- Holds up the front end of the rail that a side cover is screwed to, on a small tracked machine.
- Datum: the machine's middle plane for x, the ground for z.
- Below: the flat top of a steel cross tube at z 308, 50.8 mm wide, running from x 260 to 395.
- Above: the rail's inner face at x 317.2; the rail spans z 520 to 546 there.
- A drive belt runs inboard, out to x 240. Nothing may touch it.
- On the belt's side of the machine a 4.76 mm guard plate stands between belt and stay, its outer face at x 262. It is welded to the frame at its foot, and to the stay's upright.
- Load: half of about 7 kg of cover, rail and the sheet belt guard that is screwed to the rail, three times over for shocks, so 100 N down at the rail. The rail's rear end is held elsewhere.
- Both neighbours are weldable steel; outdoors, painted.
- 1,000 a year.

The rail hangs 225 mm above the tube and has to be reached round a belt. A strap bent to a C does this in one piece: laser-cut S235, 4.76 mm thick and 25 mm wide, with two bends of 6 mm inner radius.

The upright stands at x 262, 22 mm from the belt and flat against the guard plate. The foot runs outward to x 330 and gives 57 mm of flat to weld along. The top arm ends square against the rail at z 533.

The load bends the upright with 100 N x 53 mm = 5.3 N m. Its modulus is 25 x 4.76² / 6 = 94 mm³, so the stress is 56 MPa.

Sideways it is weak where no guard plate backs it: about 100 N at the top would bring the foot to yield if the rail's far end gave no help. It is a support for a cover, and no step or handhold.

The model, in build123d:

```python
"""Cover stay. Seen from the front: a strap from the cross tube up to the cover's rail.

x is measured from the machine's middle plane. The height above the ground, the brief's z, is y here; z runs along the machine from the middle of the strap's width.
"""

from build123d import *

PLATE = 4.76
FRAME_TOP = 308
STAY_X, STAY_W, STAY_TOP = 262, 25, 533


def outline(points, radius=0):
    """A polygon's face, its corners rounded."""
    face = Face(Wire.make_polygon(points))
    face = face if face.normal_at().Z > 0 else Face(Wire.make_polygon(points[::-1]))
    return face.fillet_2d(radius, face.vertices()) if radius else face


def beside(points, gap):
    """A line of points moved to its left by gap."""
    ways = [(Vector(b) - Vector(a)).normalized() for a, b in zip(points, points[1:])]
    out = []
    for p, u, v in zip(points, ways[:1] + ways, ways + ways[-1:]):
        shift = Vector(0, 0, 1).cross(u + v) / (1 + u.dot(v)) * gap
        out.append((p[0] + shift.X, p[1] + shift.Y))
    return out


def bent(points, t, radius):
    """The section of a bent sheet: one face along points, the other t to their left; radius is the inner one."""
    sides = (points, beside(points, t))
    face = outline(sides[0] + sides[1][::-1])
    for k in range(1, len(points) - 1):
        left = (Vector(points[k]) - Vector(points[k - 1])).cross(Vector(points[k + 1]) - Vector(points[k])).Z > 0
        inner = radius[k - 1] if isinstance(radius, list) else radius
        for side, r in zip(sides, (inner + t, inner) if left else (inner, inner + t)):
            face = face.fillet_2d(r, [face.vertices().sort_by_distance(side[k])[0]])
    return face


COVER_SEAT = 322

with BuildPart() as stay:
    extrude(bent([(COVER_SEAT - PLATE, STAY_TOP), (STAY_X, STAY_TOP), (STAY_X, FRAME_TOP), (COVER_SEAT + 8, FRAME_TOP)], PLATE, 6), amount=STAY_W / 2, both=True)

result = stay.part
```
